For a toy motorcycle of which 100,000 are sold a year, design the handlebar, to be clipped on and off by children. The datum is the middle of the bar's axis; "up" runs along the raked fork and "front" is square to it. A fairing carries the bar through two sockets for 2.8 mm pegs on the centre line, 20.2 and 13.7 mm below the axis, with mouths 6.05 mm in front of it and room for 4 mm of peg. At each end a removable hand grip plugs in with a 5.2 mm round plug, 4.5 mm long, and is pulled out again along the bar with 10 to 20 N. The rider's hands sit on those grips with their inner faces 23.8 mm from the middle, and a fingernail must get in between hand and bar. There each grip has a neck of 6.4 mm, 1.5 mm long, and then a collar of 8.2 mm that reaches into the hand and gives the nail its hold.

Bar and bracket are one ABS piece, since a joint between them would work loose each time a grip is pulled.

The bar is 41 mm long, which leaves 3.3 mm to each hand. The grip's collar takes 1.8 mm of that, so a fingernail has a groove of 1.5 mm. It is 7.6 mm across at the ends, enough for a wall of about 1.1 mm round the plug, and swells to 8.1 mm in the middle.

Each end has a socket 4.8 mm deep with three ribs at 0.08 mm of interference; a wide socket flexes more than a narrow one and needs that bit extra. Behind it the bore goes on almost to the middle and leaves a web of 1.2 mm, so the bar has no thick core to sink.

A bracket, 4.2 mm wide and 4 mm deep, runs down from the bar and forward to the fairing. Its two pegs stand 6.5 mm apart, which stops the bar from twisting.

CAD program (CadQuery, mm):

```python
"""Handlebar."""

from math import acos, atan2, cos, degrees, dist, radians, sin, tan
import cadquery as cq


def polar(length, angle, start=(0, 0)):
    return (start[0] + length * cos(radians(angle)), start[1] + length * sin(radians(angle)))


def bearing(a, b):
    return degrees(atan2(b[1] - a[1], b[0] - a[0]))


WALL = 1.2
DRAFT = 1
SLOPE = tan(radians(DRAFT))
SNUG = 0.08  # a peg's interference in its socket's ribs, in wide sockets, which flex more, and where pieces stay together from build to build
RIB_R, RIB_L, RIB_CLEAR = 1.2, 2, 0.08  # a rib's crown and gripping length, and the play of the socket between its ribs
LEAD_IN = 0.3
SMALL_PEG_L = 4
FRONT_R = 24
FRONT = (-100, FRONT_R)
HAND = (-47, 67.7)
RAKE = 38.3
BAR_AT = polar(dist(FRONT, HAND), bearing(FRONT, HAND) - RAKE)  # along the fork and square off it
FAIRING_PEG = 2.8
BAR_D, BAR_X, BAR_PEGS, BAR_SEAT, BRACKET_W = 7.6, 20.5, (48.5, 55), 7.5, 4.2
BRACKET_T = 4
GRIP_PLUG_D = 5.2
GRIP_PLUG_L = 4.5


def outline(points, z):
    """A polygon through (x, y, corner radius), as a wire at height z."""
    spots, corners = [cq.Vector(x, y, z) for x, y, _ in points], []
    for k, (_, _, radius) in enumerate(points):
        here = spots[k]
        back, on = (spots[k - 1] - here).normalized(), (spots[(k + 1) % len(spots)] - here).normalized()
        half = acos(max(-1, min(1, back.dot(on)))) / 2
        if radius:
            reach = radius / tan(half)
            corners.append((here + back * reach, here + (back + on).normalized() * (radius / sin(half) - radius), here + on * reach))
        else:
            corners.append((here,))
    edges = []
    for k, corner in enumerate(corners):
        if len(corner) == 3:
            edges.append(cq.Edge.makeThreePointArc(*corner))
        edges.append(cq.Edge.makeLine(corner[-1], corners[(k + 1) % len(corners)][0]))
    return cq.Wire.assembleEdges(edges)


def inset(points, by):
    """The same counterclockwise polygon with every side moved inward."""
    spots = [cq.Vector(x, y, 0) for x, y, _ in points]
    moved = []
    for k, (_, _, radius) in enumerate(points):
        a, b = (spots[k] - spots[k - 1]).normalized(), (spots[(k + 1) % len(spots)] - spots[k]).normalized()
        spot = spots[k] + cq.Vector(-a.y - b.y, a.x + b.x, 0) * (by / (1 + a.dot(b)))
        moved.append((spot.x, spot.y, radius and max(radius - by * (1 if a.cross(b).z > 0 else -1), 0.2)))
    return moved


def turned(profile):
    """A profile of (radius, height) revolved about Z."""
    return cq.Workplane("XZ").polyline(profile).close().revolve(360, (0, 0, 0), (0, 1, 0))


# own z along the bar, x up the fork
r, reach, top = BAR_D / 2, BAR_PEGS[0] - BAR_AT[0] - 2.4, BAR_SEAT - BAR_AT[1]
bracket = [(-1, -2, 0), (-1, 3, 0), (-9, top, 1), (reach, top, 0.6), (reach, top - BRACKET_T, 1), (-10, top - BRACKET_T, 2)]
bar = turned([(0, -BAR_X), (r, -BAR_X), (r + 0.7 * BAR_X * SLOPE, 0), (r, BAR_X), (0, BAR_X)])
arm = cq.Solid.makeLoft(
    [
        outline(inset(bracket, 0.06), -BRACKET_W / 2),
        outline(bracket, 0),
        outline(inset(bracket, 0.06), BRACKET_W / 2),
    ],
    True,
)
pegs = (
    cq.Workplane("ZX", origin=(0, top - 1, 0))
    .pushPoints([(0, s - BAR_AT[0]) for s in BAR_PEGS])
    .circle(FAIRING_PEG / 2)
    .extrude(SMALL_PEG_L + 1)
    .faces(">Y")
    .chamfer(LEAD_IN)
)
bar = bar.union(cq.Workplane(obj=arm)).union(pegs)

# A drafted socket for the grip's plug. Three broad ribs guide the peg and grip its end, and the wall flexes between them,
# so that it can be plugged again and again
depth = GRIP_PLUG_L + 0.3
floor = BAR_X - depth
socket_r = (GRIP_PLUG_D + RIB_CLEAR) / 2
mouth, land = socket_r + depth * SLOPE, GRIP_PLUG_L - LEAD_IN - RIB_L
socket = turned([(0, BAR_X + 0.1), (mouth + 0.3, BAR_X + 0.1), (mouth, BAR_X - 0.2), (socket_r, floor), (0, floor)])
start = BAR_X - LEAD_IN
rib = turned([(0, start), (RIB_R - (SNUG + RIB_CLEAR) / 2, start), (RIB_R, BAR_X - land), (RIB_R, floor - 1), (0, floor - 1)])
for k in range(3):
    x, y = polar((GRIP_PLUG_D - SNUG) / 2 + RIB_R, 30 + k * 120)
    socket = socket.cut(rib.translate((x, y, 0)))

# the bore behind it narrows toward the wall in the middle
bore_r = (GRIP_PLUG_D - 0.2) / 2
bore = turned([(0, floor), (bore_r, floor), (bore_r - (floor - WALL / 2) * 0.7 * SLOPE, WALL / 2), (0, WALL / 2)])

for hollow in (socket, bore):
    bar = bar.cut(hollow).cut(hollow.mirror("XY"))

result = bar
```
